Two of a small quadcopter's four rotors turn anticlockwise seen from above, and this propeller lifts the craft on each of them: 20,000 a year. It sits on a plain 1 mm steel shaft that stands 5 mm out of the top of a 7 mm motor. Measured up from the motor's top, the duct round it has a radius of 16.1 mm at 2.2 mm, widening to 17.3 mm at 5.5 mm. It runs at about 38,000 rpm on 1.0 mN m and should lift about 19 g. Customers replace it after crashes, so it must pull off at about 25 N without tools. The maker's plastic sections do not fill below 0.65 mm, except where an edge tapers.

Nylon suits thin blades that get knocked: it flows well in the mould and gives before it breaks. The three blades are 0.65 mm thick, the least that fills, and thin to a 0.2 mm land at both edges, where the mould parts. Their faces are set apart along the hub's axis, so that the lands lie along the mould's draw. One such distance for the whole chord would thin the rear half of each blade to about 0.57 mm before its tail's taper begins, 0.08 mm under what fills. The distance therefore grows with the camber line's slope, which keeps the faces 0.65 mm apart square to the curved line itself.

At 31 mm across, the tips clear the duct by about 0.6 mm. Blade angle falls from 44 degrees at 6.5 mm radius to about 28 at the tip, because the tip moves faster through the same inflow.

The hub is 7 mm across, like the motor, and 12.4 mm high. It is hollow round a 2.4 mm boss, which saves mass and keeps its 0.75 mm skirt close to the blades' thickness. The bore's round mouth guides the shaft; beyond it three flats, 1.9 mm long and 0.9 mm across their inscribed circle, pinch it. A grip that slips at 25 N also holds 25 x 0.5 = 12.5 mN m, over twelve times the drive torque.

CAD program (CadQuery, mm):

```python
"""Propeller CCW. Heights are from the hub's underside, which sits 0.6 mm above the motor's top."""

from math import hypot, radians, tan
import cadquery as cq

DRAFT_ANGLE = 0.6
DRAFT = tan(radians(DRAFT_ANGLE))
LEAD_IN = 0.3
PROP_D = 31
BLADES = 3
HUB_D, HUB_H, HUB_SHOULDER = 7, 12.4, 5.8
HUB_WALL, HUB_HOLLOW, BOSS_D = 0.75, 8.8, 2.4
PROP_BORE, PROP_BORE_L = 1.02, 4.4
PROP_FLATS, PROP_FLATS_L = 0.9, 1.9  # three short flats at the bore's end pinch the shaft, and let go at about 25 N
BLADE = [(1.5, 2.6, 5.6, -1.1, 0.8, 0.45),
         (4, 3.5, 6.1, -1.3, 0.7, 0.45),
         (6.5, 3.9, 6.1, -1.6, 0.8, 0.5),
         (9.5, 3.5, 5.4, -1.9, 1.1, 0.4),
         (12.5, 2.6, 4.3, -2, 1.4, 0.3),
         (15.8, 1.3, 3.3, -1.6, 1.8, 0.2)]
BLADE_T = 0.65
BLADE_EDGE, BLADE_NOSE, BLADE_TAIL = 0.2, 0.5, 1.2  # the edges' land, on which the mould parts, and the lengths over which nose and tail thin down to it


def blade_point(row, along, off=0.0):
    """A point of a blade section: along is 0 at the leading edge and 1 at the trailing edge, and off lifts it over the camber line, along z, by what makes that distance square to the line there."""
    _, lead_y, lead_z, trail_y, trail_z, camber = row
    run, rise = trail_y - lead_y, trail_z - lead_z
    slope = (rise + 4 * camber * (1 - 2 * along)) / run
    return cq.Vector(lead_y + run * along, lead_z + rise * along + 4 * camber * along * (1 - along) + off * hypot(1, slope))


def blade_section(row):
    """A cambered aerofoil with a rounded nose and a tapered tail."""
    x, lead_y, lead_z, trail_y, trail_z, _ = row
    chord = hypot(trail_y - lead_y, trail_z - lead_z)
    nose, tail = BLADE_NOSE / chord, 1 - BLADE_TAIL / chord
    section = cq.Workplane("YZ", origin=(x, 0, 0))
    for side in (1, -1):
        edge, face = side * BLADE_EDGE / 2, side * BLADE_T / 2
        start, middle, end = [blade_point(row, along, face) for along in (nose, (nose + tail) / 2, tail)]
        control = middle * 2 - (start + end) * 0.5  # a parabola through all three, as the camber line is
        section = (
            section
            .bezier([blade_point(row, 0, edge), start - (control - start).normalized() * (0.8 * BLADE_NOSE), start])
            .bezier([start, control, end])
            .bezier([end, end + (end - control).normalized() * (0.5 * BLADE_TAIL), blade_point(row, 1, edge)])
        )
    for along in (0, 1):
        upper, lower = [blade_point(row, along, off) for off in (BLADE_EDGE / 2, -BLADE_EDGE / 2)]
        section = section.moveTo(upper.x, upper.y).lineTo(lower.x, lower.y)
    # Nose, back and tail join into one smooth curve on each side
    return cq.Face.makeFromWires(section.wire().val()).clean().outerWire()


def hub_hollow():
    """The ring-shaped hollow between the hub's skirt and the boss that grips the shaft."""
    outer, inner = HUB_D / 2 - HUB_WALL, BOSS_D / 2
    return (
        cq.Workplane("XZ")
        .polyline([(inner, 0), (outer + DRAFT * HUB_SHOULDER, 0), (outer, HUB_SHOULDER), (inner + 0.9, HUB_HOLLOW), (inner + DRAFT * HUB_HOLLOW, HUB_HOLLOW)])
        .close()
        .revolve(360, (0, 0), (0, 1))
    )


blade = cq.Workplane(obj=cq.Solid.makeLoft([blade_section(row) for row in BLADE]))
blade = blade.intersect(cq.Workplane("XY").circle(PROP_D / 2).extrude(HUB_H))

propeller = (
    cq.Workplane("XZ")
    .moveTo(0, 0)
    .lineTo(HUB_D / 2 + DRAFT * HUB_SHOULDER, 0)
    .lineTo(HUB_D / 2, HUB_SHOULDER)
    .threePointArc((2.7, 9.2), (0.7, HUB_H - 0.3))
    .threePointArc((0.4, HUB_H - 0.08), (0, HUB_H))
    .close()
    .revolve(360, (0, 0), (0, 1))
)
for i in range(BLADES):
    propeller = propeller.union(blade.rotate((0, 0, 0), (0, 0, 1), i * 360 / BLADES))
propeller = propeller.cut(hub_hollow())

# A triangle's corners lie twice as far out as its flats
grip = (
    cq.Workplane("XY")
    .circle(PROP_BORE / 2)
    .extrude(PROP_BORE_L)
    .intersect(cq.Workplane("XY").polygon(3, 2 * PROP_FLATS).extrude(PROP_BORE_L))
)
propeller = propeller.cut(grip)

# The round mouth guides the shaft, and a ramp leads it between the flats
bore, flats = PROP_BORE / 2, PROP_BORE_L - PROP_FLATS_L
mouth = (
    cq.Workplane("XZ")
    .polyline([(0, 0), (bore + 0.2, 0), (bore, LEAD_IN), (bore, flats - LEAD_IN), (PROP_FLATS / 2 - 0.02, flats), (0, flats)])
    .close()
    .revolve(360, (0, 0), (0, 1))
)
propeller = propeller.cut(mouth)

result = propeller
```
